This is the base of the flexion drive on a wrist exoskeleton. It swivels on a forearm cuff and holds the servo, two linkage pivots and a stop plate. Datum: first pivot; x toward the hand, r away from the arm, z along the pivots.

- Pivots: 3.44 mm pins at (0, 0) and 25 mm away at −55°; mating faces at z = −6.7.
- Swivel: axis along r at x = −7, z = −7. A bush 7 mm across and 10 long enters from r = −18.3; a 7 mm clip sits beyond it.
- Servo: 41 × 23.5 × 29, shaft at (−40.2, −6.1), top at z = −5.4, 27.6 mm of case ahead of the shaft. M2.5 holes at z = −19.15: two in the arm-side flank, one used in the wrist end.
- Stop plate: 3 thick, top at z = −9, removable away from the arm; screws at radius 6.9, 88° and 134°; eight holes for the stop screws at radius 10.6, every 15° from 71.5°.
- One lead to tie down.
- Loads: servo 1.1 N m, stop 320 N, swivel 6.7 N m.
- 100 a year, light.

Five interfaces lie in different planes, so one sintered PA12 piece saves joints and weight; only the pivot bores and the bush's seat are reamed.

The fixed bar is 6.4 by 6.7 mm and runs through a web into an 11.5 mm boss round the bush. A thrust land 0.3 mm high at each pivot keeps the moving links off the bar.

The servo sits in a frame with 0.8 mm walls. It is screwed against a 2.6 mm cheek on the arm side and a solid gusset at the wrist end; the 0.3 mm of play lies at the other two sides. Gusset and boss are joined, so servo torque goes straight to the swivel.

The stop plate slides into a seat open away from the arm, on a ledge 4.4 mm thick. A small bridge takes the lead's tie.

The weak spot is the bush's seat. At 6.7 N m its mouth sees roughly 6 × 6700 / (7 × 10²) = 57 MPa, over the nylon's 48, so it may yield locally. A first piece should be proof-loaded.

The part in OpenSCAD (millimetres):

```openscad
// Dorsal carrier.

$fn = 96;
eps = 0.002;

PITCH = 25;
BAR_W = 6.4;
BAR_T = 6.7;
LAND_D = 6;  // a thrust land at each pivot of the lower layer parts the two layers
LAND_T = 0.3;
LAYER = BAR_T + LAND_T;
LEAD_IN = 0.3;
EDGE_BREAK = 0.2;
JOURNAL_HOLE = 3.5;
HEAD_POCKET_D = 4.8;
HEAD_POCKET_DEPTH = 1.4;
PIVOT_GRIP = BAR_T - HEAD_POCKET_DEPTH;
END_PLAY = 0.3;
SERVO_L = 41;
SERVO_W = 23.5;
SERVO_H = 29;
SERVO_REAR = 13.4;  // from the shaft to the elbow end
SERVO_FRONT = SERVO_L - SERVO_REAR;
SERVO_TOP = -5.4;
SERVO_BOTTOM = SERVO_TOP - SERVO_H;
SERVO_SCREW_X = [-8, 8];  // tapped holes in each side, and in the wrist end
SERVO_SCREW_Y = 6;
STOP_R = 10.6;  // from the rocker's pivot
STOP_PIN_D = 3;
STOP_HEAD_D = 3.8;
STOP_HEAD_T = 2;
STOP_MEET = 2 * asin((STOP_PIN_D + STOP_HEAD_D) / 4 / STOP_R);  // between dowel and screw, when they touch
STOP_TOP = -LAYER - STOP_HEAD_T;
STOP_PLATE_T = 3;
LEDGE_BOTTOM = -16.4;  // the seat's underside; the key for the servo's end screw passes below it
STOP_RIM = 1.8;
STOP_HUB_R = 4.8;
STOP_FLANK = 2.7;
STOP_PLAY = 0.15;
STOP_FIX_R = 6.9;  // two screws from below
STOP_FIX_ANGLES = [88, 134];
STOP_RELIEF_W = 2.6;  // in the seat, under the screws' tips
STOP_RELIEF = 0.8;
HORN_TIP_X = 6.8;  // the seat's wall before the plate's flank; the lower bar just passes it
HORN_KNEE = [8.6, 3];
FRAME_TOP = -15.6;
FRAME_BOTTOM = -22.7;
FRAME_MID = (FRAME_TOP + FRAME_BOTTOM) / 2;
FRAME_PLAY = 0.3;
FRAME_WALL = 0.8;
CHEEK_T = 2.6;  // the frame's wall toward the arm
CHEEK_TOP = -12.5;
CHEEK_BOTTOM = -28;
GUSSET_TIP = 1.6;  // the gusset's thickness at its thin outer end; under the servo's end screw it is CHEEK_T
CHEEK_HOLE = 2.7;  // for ISO 10642 M2.5
CHEEK_SINK = 5.6;
END_HOLE = 3.1;  // for ISO 7380 M2.5
END_POCKET_D = 5.2;
WEB_RIB = 7;
BOSS_D = 11.5;
BLEND_R = 2.5;
BUSH_SEAT = 7;
BUSH_L = 10.6;
CLIP_D = 7;
CLIP_GROOVE_W = 0.65;
CLIP_LAND = 1;
CLIP_Z = BUSH_L + END_PLAY;
CLIP_ROOM = CLIP_D + 0.8;
BRIDGE_L = 5.6;
BRIDGE_W = 4;
BRIDGE_H = 2.6;
TUNNEL_W = 3;
TUNNEL_H = 1.3;
CHEEK_BRIDGE_Z = -24.5;  // the dorsal lead's, level with the servo's shaft

function polar(length, angle) = length * [cos(angle), sin(angle)];

// The point of the line from a to b at height r.
function on_line(a, b, r) = a + (b - a) * ((r - a[1]) / (b[1] - a[1]));

// The dorsal linkage
base_angle = -55;
rocker_angle = 53;
swing = [-30, 38];  // the rocker's, with the stops in their outermost holes
stop_lead = 67;  // the dowel, in degrees ahead of the rocker
stop_step = 15;  // degrees from hole to hole
boss_x = -7;
inner = -18.3;  // the base swivel's boss, from the arm outward
outer = -8.3;
web_r = -16.5;

a = [0, 0];
b = polar(PITCH, base_angle);
s = [-40.2, -6.1];  // the servo's shaft

cheek_r = s[1] - SERVO_W / 2 - CHEEK_T;
// Under the head of the screw in the servo's wrist end
end_screw = [s[0] + SERVO_FRONT + CHEEK_T, s[1] + SERVO_SCREW_Y, FRAME_MID];

first_angle = rocker_angle + swing[0] + stop_lead - STOP_MEET;
last_angle = first_angle + stop_step * round((swing[1] - swing[0] + 2 * STOP_MEET) / stop_step);
first = polar(STOP_R, first_angle);
last = polar(STOP_R, last_angle);
top = first[1] - STOP_RIM - STOP_PLAY;

radius = BOSS_D / 2;
middle = [s[0] + SERVO_L / 2 - SERVO_REAR - FRAME_PLAY / 2, s[1] + FRAME_PLAY / 2];
room = [SERVO_L + FRAME_PLAY, SERVO_W + FRAME_PLAY];
end = s[0] + SERVO_FRONT;
rim = middle[1] + room[1] / 2 + FRAME_WALL;
rear = end - room[0] - FRAME_WALL;
front = boss_x + radius;

// A round-ended bar from point to point.
module bar_outline(p, q, width = BAR_W) {
    hull() {
        translate(p) circle(d = width);
        translate(q) circle(d = width);
    }
}

// A round-ended slot along the row of stops.
module stop_slot(r, width) {
    n = 48;
    step = (last_angle - first_angle) / n;
    polygon(concat(
        [for (i = [0 : n]) polar(r + width / 2, first_angle + i * step)],
        [for (i = [n : -1 : 0]) polar(r - width / 2, first_angle + i * step)]
    ));
    for (angle = [first_angle, last_angle])
        translate(polar(r, angle)) rotate(angle) circle(d = width);
}

// Children stand with z away from the arm, and y down.
module across(x, r, z) {
    translate([x, r, z]) rotate([-90, 0, 0]) children();
}

// A flat-bottomed hole that runs along z.
module bore(diameter, depth, lead_in = 0) {
    r = diameter / 2;
    rotate_extrude()
        polygon([[0, -eps], [r + lead_in, -eps], [r + lead_in, 0], [r, lead_in], [r, depth], [0, depth]]);
}

// For a pin's journal, down from the face that bears on the other piece, with the pocket for its head below.
module journal_hole() {
    r = JOURNAL_HOLE / 2;
    pocket = HEAD_POCKET_D / 2;
    bottom = LEDGE_BOTTOM + BAR_T - eps;
    rotate_extrude()
        polygon([
            [0, bottom], [pocket, bottom], [pocket, -PIVOT_GRIP], [r, -PIVOT_GRIP],
            [r, -EDGE_BREAK], [r + EDGE_BREAK, 0], [r + EDGE_BREAK, eps], [0, eps]
        ]);
}

// The lead lies on it along x, and the tie passes through it along y.
module tie_bridge() {
    difference() {
        translate([-BRIDGE_L / 2, -BRIDGE_W / 2, -eps])
            cube([BRIDGE_L, BRIDGE_W, BRIDGE_H + eps]);
        translate([-TUNNEL_W / 2, -BRIDGE_W / 2 - 1, -1])
            cube([TUNNEL_W, BRIDGE_W + 2, TUNNEL_H + 1]);
    }
}

// What the seat leaves free: it is open away from the arm, and reaches round the hub of the rocker's pivot.
module stop_room() {
    flank = STOP_FLANK + STOP_PLAY;
    back = last[1] - STOP_RIM - STOP_PLAY;
    far = 2 * STOP_R;
    difference() {
        polygon([[flank, back], [flank, top], [far, top], [far, far], [-far, far], [-far, back]]);
        bar_outline([0, 0], [0, -STOP_R], 2 * (STOP_HUB_R - STOP_PLAY));
    }
}

// the bar, and its web to the boss
module bar() {
    translate([0, 0, -LAYER - BAR_T])
        linear_extrude(BAR_T) {
            bar_outline(a, b);
            polygon([[boss_x, outer], [boss_x, inner], [0, inner], on_line(a, b, web_r), on_line(a, b, outer)]);
        }
}

// the boss, blended into the web, on a block that reaches the frame, and a rib under the web
module boss() {
    blend = BLEND_R - 0.5;
    blend_x = sqrt(pow(radius + blend, 2) - pow(blend, 2));
    foot = -FRAME_BOTTOM - LAYER;
    across(boss_x, inner, -LAYER)
        linear_extrude(outer - inner) {
            circle(radius);
            polygon([
                [-radius, 0], [radius + BLEND_R, 0], [radius + BLEND_R, BAR_T],
                [radius, BAR_T], [radius, foot], [-radius, foot]
            ]);
            difference() {
                polygon([[0, 0], [blend_x, 0], [blend_x, -blend]]);
                translate([blend_x, -blend]) circle(blend);
            }
        }
    across(front, inner + 1, -LAYER - BAR_T)
        linear_extrude(outer - inner - 1)
            polygon([[-eps, -eps], [WEB_RIB, -eps], [WEB_RIB, 0], [0, WEB_RIB], [-eps, WEB_RIB]]);
}

// the frame, with a gusset at the wrist end and a thick cheek toward the arm
module frame() {
    translate([0, 0, FRAME_BOTTOM])
        linear_extrude(FRAME_TOP - FRAME_BOTTOM) {
            translate(middle)
                square([room[0] + 2 * FRAME_WALL, room[1] + 2 * FRAME_WALL], center = true);
            polygon([[end - eps, inner], [front, inner], [front, outer], [end + GUSSET_TIP, rim], [end - eps, rim]]);
        }
    across(0, cheek_r, 0)
        linear_extrude(CHEEK_T + eps)
            polygon([
                [rear, -FRAME_TOP], [rear + 4, -CHEEK_TOP], [front, -CHEEK_TOP], [front, -FRAME_BOTTOM],
                [end - 4, -CHEEK_BOTTOM], [rear + 6, -CHEEK_BOTTOM], [rear, -FRAME_BOTTOM]
            ]);
    translate([end - eps, cheek_r, FRAME_BOTTOM])
        cube([front - end + eps, inner + 1 - cheek_r, CHEEK_TOP - FRAME_BOTTOM]);
}

// the stop plate's seat: a ledge, a horn before it, and a buttress from the boss, which leaves room for the E-clip
module seat() {
    difference() {
        translate([0, 0, LEDGE_BOTTOM])
            linear_extrude(STOP_TOP - LEDGE_BOTTOM) {
                circle(STOP_HUB_R);
                stop_slot(STOP_FIX_R, 2 * (STOP_R - STOP_FIX_R));
                polygon([
                    [end - eps, outer - eps], on_line(a, b, outer) - [0, eps], HORN_KNEE, [HORN_TIP_X, top],
                    [0, top], [0, last[1]], [end - eps, last[1]]
                ]);
            }
        translate([0, 0, STOP_TOP - STOP_PLATE_T])
            linear_extrude(STOP_PLATE_T + eps) stop_room();
        translate([0, 0, STOP_TOP - STOP_PLATE_T - STOP_RELIEF])
            linear_extrude(STOP_RELIEF + eps) stop_slot(STOP_R, STOP_RELIEF_W);
        across(boss_x, outer, -LAYER)
            bore(CLIP_ROOM, inner + CLIP_Z + CLIP_GROOVE_W + CLIP_LAND - outer);
    }
}

difference() {
    union() {
        bar();
        boss();
        frame();
        seat();
        // thrust lands
        for (p = [a, b])
            translate([p[0], p[1], -LAYER - eps]) cylinder(d = LAND_D, h = LAND_T + eps);
    }

    // the servo
    translate([middle[0] - room[0] / 2, middle[1] - room[1] / 2, SERVO_BOTTOM])
        cube([room[0], room[1], -SERVO_BOTTOM]);

    // holes
    for (p = [a, b])
        translate([p[0], p[1], -BAR_T]) journal_hole();
    across(boss_x, inner, -LAYER) bore(BUSH_SEAT, BUSH_L, LEAD_IN);
    for (x = SERVO_SCREW_X)
        across(s[0] + x, cheek_r, FRAME_MID)
            bore(CHEEK_HOLE, CHEEK_T + 2 * eps, (CHEEK_SINK - CHEEK_HOLE) / 2);
    translate(end_screw) rotate([0, 90, 0]) {
        translate([0, 0, -CHEEK_T - eps]) cylinder(d = END_HOLE, h = CHEEK_T + 2 * eps);
        cylinder(d = END_POCKET_D, h = front - end);
    }
    for (angle = STOP_FIX_ANGLES)
        translate(concat(polar(STOP_FIX_R, angle), [LEDGE_BOTTOM]))
            bore(CHEEK_HOLE, STOP_TOP - LEDGE_BOTTOM);
}

translate([s[0], cheek_r, CHEEK_BRIDGE_Z]) rotate([90, 0, 0]) tie_bridge();
```
